First gear of a micro servo's train, on the motor's shaft. Heights run up the shaft from 0.1 mm above the motor's boss.
- Shaft: 1.0 mm, with a flat that leaves 0.85 mm across; its tip is at 2.4 mm.
- Drives a moulded wheel of 47 teeth, module 0.2, pressure angle 22.5 degrees, thinned by a profile shift of -0.25. Centres 5.6 mm; the wheel's face lies from 0.8 to 1.7 mm and its tips reach a radius of 4.84 mm.
- A 3.95 mm hole in the deck surrounds the shaft up to 0.6 mm.
- Torque 1.1 mN m at stall, up to 26,000 rpm, both directions, greased.
- It must not creep off the shaft.
- The shop cannot fill acetal walls under 0.8 mm.
- One per servo; a million a year.

The centres and the wheel leave nine teeth. With so few on a 1 mm shaft, only about 0.2 mm of rim remains under the roots. Acetal will not fill that here, so the pinion is moulded in nylon. The load is small: 1.1 mN m / 0.9 mm = 1.2 N at the teeth.

A profile shift of +0.25 thickens the teeth and matches the thinned wheel. The bore has a flat that carries the torque, so its press fit needs to be only 0.012 mm tight and does not strain the thin rim.

A hub of 2.9 mm by 0.6 mm sits inside the deck's hole. It reaches about 0.7 mm under the big wheel with 0.2 mm between them, so a pinion that creeps up is caught. The hub's edge also takes the gate, away from the teeth, and the bore has a lead-in for pressing on.

The model, in OpenSCAD:

```openscad
/*
Motor pinion. Keyed by the flat of the motor's shaft; its hub turns inside the deck, captive under the first wheel. Origin: middle of the hub's underside.
*/

$fn = 96;

EPS = 0.01;
LEAD_IN = 0.3;
PRESS = 0.012;  // plastic on a shaft is tight by this share of the diameter; that only centres it, and flats, floors or ribs hold it
MESH_1 = [9, 0.2, [1.2, 0.7]];  // pinion's teeth, module, addenda
PRESSURE_ANGLE = 22.5;
SHIFT = 0.25;  // the profile shift thickens the pinions' teeth and thins the wheels'
BACKLASH = 0.04;
TIP_CLEARANCE = 0.04;
ROOT_DEPTH = 0.45;  // of the round between two flanks, in modules
PINION_H = 2.2;
PINION_HUB_D = 2.9;
PINION_HUB_H = 0.6;
MOTOR_SHAFT_D = 1.0;
MOTOR_SHAFT_FLAT = 0.85;

function polar(radius, angle) = radius * [cos(angle), sin(angle)];
function degrees(angle) = angle * 180 / PI;

// The lead-in of a shaped hole that goes up from the origin.
module mouth(diameter) {
    translate([0, 0, -EPS])
        cylinder(h = 2 * LEAD_IN + EPS, r1 = (diameter + LEAD_IN) / 2 + EPS, r2 = (diameter - 3 * LEAD_IN) / 2);
}

// Involute spur teeth; each root is one round, tangent to both flanks. One tooth points at the angle first_tooth.
module tooth_outline(teeth, mod, shift, addendum, mate_addendum, first_tooth) {
    alpha = PRESSURE_ANGLE;
    pitch = mod * teeth / 2;
    step = 360 / teeth;
    base = pitch * cos(alpha);
    tip = pitch + mod * addendum;
    start = max(base, pitch - mod * (mate_addendum - ROOT_DEPTH) - TIP_CLEARANCE);
    thickness = PI / 2 + 2 * shift * tan(alpha) - BACKLASH / mod / 2;

    function half_angle(radius) =
        let (roll = acos(base / radius))
        degrees(thickness / teeth + tan(alpha) - tan(roll)) - alpha + roll;

    foot_roll = acos(base / start);
    centre_roll = foot_roll + step / 2 - half_angle(start);
    root_centre = base / cos(centre_roll);
    root_r = base * (tan(centre_roll) - tan(foot_roll));
    flank_steps = 12;
    tip_steps = 4;
    root_steps = 24;
    radii = [for (i = [0:flank_steps]) start + (tip - start) * i / flank_steps];

    polygon([
        for (k = [0:teeth - 1])
            let (middle = first_tooth + k * step, gap = middle + step / 2)
            each concat(
                [for (r = radii) polar(r, middle - half_angle(r))],
                [for (i = [1:tip_steps - 1]) polar(tip, middle + half_angle(tip) * (2 * i / tip_steps - 1))],
                [for (i = [flank_steps:-1:0]) polar(radii[i], middle + half_angle(radii[i]))],
                [for (i = [1:root_steps - 1])
                    polar(root_centre, gap)
                        + polar(root_r, gap + 180 + (90 - centre_roll) * (1 - 2 * i / root_steps))]
            )
    ]);
}

// The driving teeth of a mesh, with a tooth toward the wheel.
module pinion_outline(mesh, toward) {
    tooth_outline(mesh[0], mesh[1], SHIFT, mesh[2][0], mesh[2][1], toward);
}

// A shaft's end with one flat, which faces +x; with tight, the hole that grips it.
module flatted_round(diameter, across, tight = 0) {
    difference() {
        circle(d = diameter * (1 - tight));
        translate([(across - diameter / 2) * (1 - tight), -diameter])
            square(2 * diameter);
    }
}

difference() {
    union() {
        linear_extrude(PINION_H) pinion_outline(MESH_1, 180);
        cylinder(h = PINION_HUB_H, d = PINION_HUB_D);
    }
    translate([0, 0, -EPS])
        linear_extrude(PINION_H + 2 * EPS) flatted_round(MOTOR_SHAFT_D, MOTOR_SHAFT_FLAT, PRESS);
    mouth(MOTOR_SHAFT_D);
}
```
